A lashing beam slides up and down the two anodised posts of a hand truck's mast and is clamped at any height. Between the clamp's metal jaw and the post's inner face goes a pad, which grips without marking and keeps the beam from twisting as it slides.

Datum: the post's centreline on that face.
- Two grooves run along the post at 9 mm either side, each 3 mm wide and 1.5 mm deep.
- The jaw's face stands 6 mm off the post. It is 36 mm high, begins at 17 mm on the front side, and has a wall at 22.7 mm on the rear side.
- The jaw has two 3.4 mm holes at 10 mm to the rear, 11 mm above and below its middle.

Clamping force is up to 3 kN. The pad must stay in the jaw when the clamp is slack. Expect rain and dust, and about 190 mm of travel. Yearly need: 600.

Gripping and guiding are two jobs, and the pad keeps them apart: a flat face carries the clamp, and two ribs only steer.

At 600 a year a mould is hard to justify, so it is sintered in PA12, which slides on anodised aluminium without scratching it, and dyed.

The plate is 6 mm thick to fill the gap, 36 mm high and 37.7 mm wide. It stops 2 mm short of the jaw's rear wall. Under 3 kN the face, less the grooves, sees about 2.6 MPa.

The ribs are 2.7 mm wide and 1.2 mm high, at 9 mm either side. That leaves 0.15 mm a side and 0.3 mm at the groove's floor, so they never take the clamping force.

Two blind holes, 4 mm wide and 4.8 mm deep, take M3 threaded inserts for screws through the jaw. The 1.2 mm left under them keeps metal off the post.

CAD program (build123d, mm):

```python
"""Keyed pad. Its ribs run in the post's grooves."""

from collections import defaultdict, namedtuple
from build123d import *

POST = (30, 45)
POST_GROOVE, POST_GROOVE_Y = (1.5, 3), 9
JAW_H = 36
JAW_Y = (-17, 34.5)
PAD_T = 6
PAD_SCREWS = [(10, -11), (10, 11)]
PITCH = {3: 0.5, 4: 0.7, 5: 0.8, 6: 1, 8: 1.25, 10: 1.5, 12: 1.5, 16: 1.5, 20: 1.5, 25: 1.5}  # from M12 on they are gland threads
CLEARANCE = {3: 3.4, 4: 4.5, 5: 5.5, 6: 6.6, 8: 9, 10: 11}
EDGE_BREAK = 0.3  # cut edges of pieces that are too long or limp for the tumbler are brushed to this
RIVET_NUT = {4: (6, 9.5), 5: (7, 10.5)}  # hole, and length as set
X, Y, Z = Vector(1, 0, 0), Vector(0, 1, 0), Vector(0, 0, 1)
SIDES = (-1, 1)
HANGING = (Align.CENTER, Align.CENTER, Align.MAX)
Bore = namedtuple("Bore", "kind at along d depth")


def axis(at, way):
    """A place whose z points along way."""
    way = Vector(way).normalized()
    return Plane(at, x_dir=Y if abs(way.X) > 0.9 else X, z_dir=way).location


def hole_sizes(kind, d):
    """The diameters of a Bore's hole and of its countersink."""
    if kind == "nut":
        return RIVET_NUT[d][0], RIVET_NUT[d][0] + 1
    return (CLEARANCE[d], 2.24 * d) if kind == "sunk" else (d, 0)


def drill(holes):
    """Cuts a list of Bores: plain, reamed, tapped (through), blind (tapped), sunk for an ISO 10642 head, or for a rivet nut."""
    alike = defaultdict(list)
    for h in holes:
        alike[h.kind, h.d, h.depth].append(axis(h.at, -Vector(h.along)))
    for (kind, d, depth), places in alike.items():
        with Locations(places):
            hole, sink = hole_sizes(kind, d)
            Cylinder(hole / 2, depth, align=HANGING, mode=Mode.SUBTRACT)
            if sink:
                with Locations((0, 0, 0.5)):
                    Cone(0, sink / 2 + 0.5, sink / 2 + 0.5, align=HANGING, mode=Mode.SUBTRACT)
            if kind == "blind":
                core, deep = d - PITCH[d], depth + 3 * PITCH[d]
                Cylinder(core / 2, deep, align=HANGING, mode=Mode.SUBTRACT)
                with Locations((0, 0, -deep)):
                    Cone(0, core / 2, 0.3 * core, align=HANGING, mode=Mode.SUBTRACT)


def outline(*corners):
    """A face through corners (x, y), rounded where they are (x, y, radius)."""
    face = Face(Wire.make_polygon([c[:2] for c in corners]))
    face = face if face.normal_at().Z > 0 else Face(Wire.make_polygon([c[:2] for c in reversed(corners)]))
    for x, y, r in (c for c in corners if len(c) == 3):
        face = face.fillet_2d(r, [face.vertices().sort_by_distance((x, y, 0))[0]])
    return face


def cut_edges(sheet, t):
    """Where the outline of a sheet, t thick, meets its two sides: its square edges, but for those across the thickness and round holes."""
    normals = defaultdict(list)
    for face in sheet.faces():
        for edge in face.edges():
            normals[edge].append(face.normal_at(edge @ 0.5))
    return [edge for edge, pair in normals.items() if pair[0].dot(pair[-1]) < 0.5 and not edge.is_closed and abs(edge.length - t) > 0.001]


def plate(sketch, t, holes=(), brushed=False):
    with BuildPart() as p:
        extrude(sketch, t, dir=Z)
        if brushed:
            chamfer(cut_edges(p.part, t), EDGE_BREAK)
        drill(holes)
    return p.part


HEEL_Y = POST[1] / 2 + 0.2
PAD_HOLES = [Bore("plain", (*at, PAD_T), -Z, 4, PAD_T - 1.2) for at in PAD_SCREWS]


def pad_outline():
    return outline((JAW_Y[0], -JAW_H / 2, 2), (HEEL_Y - 2, -JAW_H / 2, 2), (HEEL_Y - 2, JAW_H / 2, 2), (JAW_Y[0], JAW_H / 2, 2))


def make_clamp_pad():
    return plate(pad_outline(), PAD_T, PAD_HOLES)


with BuildPart() as p:
    add(make_clamp_pad())
    with Locations([(s * POST_GROOVE_Y, 0, 0) for s in SIDES]):
        Box(POST_GROOVE[1] - 0.3, JAW_H, POST_GROOVE[0] - 0.3, align=HANGING)

result = p.part
```
